Each robot has two 9.5 kg battery packs that slide out sideways, and each needs a pull for a gloved hand on its door. That makes 120 a year, used outdoors.

The door is flat, 3 mm thick and 300 mm long. Two M6 screws go through it into the pack, 226 mm apart and 22 mm above the door's lower edge. Behind the door, and open through it at full size, is a finger pocket of 170 × 50 mm, 30 mm deep, centred 11 mm above the line of the screws. The robot's lamps stand out 51 mm beyond the door's face, and the handle must stay inside them. A stuck pack may be jerked with 300 N, and all of it may land on one spot.

The pocket already gives depth, so the handle can stay low. It stands 20 mm off the door, well inside the lamps. The middle 190 mm is milled away to 12 mm behind, which with the door and the pocket makes 45 mm of finger room.

It starts as flat bar of 6061, 260 × 40 × 20 mm. A slot 180 mm long and 30 mm high, open below, leaves one bar along the top, 10 mm wide and 8 mm thick, in front of the pocket. A second bar along the bottom would leave only 20 mm between the two, and a gloved finger is about 25 mm thick, 5 mm more than that. Without it, fingers come up from below, through about 27 mm between the bar and the pocket's lower edge. If the bar takes the full 300 N at mid-span with free ends, the stress is 300 × 190 / 4 over 10 × 8² / 6, about 135 MPa, and a little more with the chamfers. 6061-T6 yields at roughly twice that, so the bar is strong enough alone.

The solid feet are 35 mm long and hold the screws. Their heads sit in 11 mm counterbores, 7 mm deep, and end 1 mm below the surface. The front edges have a 1 mm chamfer, and the part is tumbled and anodised, because hands grip it daily.

CAD program (CadQuery, mm):

```python
"""Battery handle. Its back lies on the door's face at Z = 0, and the origin is midway between the screws; X runs along the door, Y up and Z outward."""

import cadquery as cq

CLEAR = {3: 3.4, 4: 4.5, 5: 5.5, 6: 6.6, 8: 9, 10: 11}  # clearance holes, ISO 273
COUNTERBORE = 11

HANDLE_SIZE = (260, 40, 20)
HANDLE_SLOT = (180, 30)  # open below, for gloved fingers; a lower bar would leave them only 20
HANDLE_PITCH = 226
HANDLE_SEAT = 13
HANDLE_R, HANDLE_EDGE = 7, 1
HANDLE_RELIEF = (190, 12)


def plate(size, radius, height):
    return cq.Workplane("XY").box(*size, height, centered=(True, True, False)).edges("|Z").fillet(radius)


length, width, height = HANDLE_SIZE
slot = plate((HANDLE_SLOT[0], 2 * HANDLE_SLOT[1]), HANDLE_R, height).translate((0, -width / 2, 0))  # its lower half runs out of the bar
relief = cq.Workplane("XY").box(HANDLE_RELIEF[0], width, HANDLE_RELIEF[1], centered=(True, True, False))

result = (
    plate((length, width), HANDLE_R, height)
    .cut(slot)
    .faces(">Z").edges().chamfer(HANDLE_EDGE)
    .cut(relief)
    .faces(">Z").workplane(origin=(0, 0, 0))
    .rarray(HANDLE_PITCH, 1, 2, 1)
    .cboreHole(CLEAR[6], COUNTERBORE, height - HANDLE_SEAT)
)
```
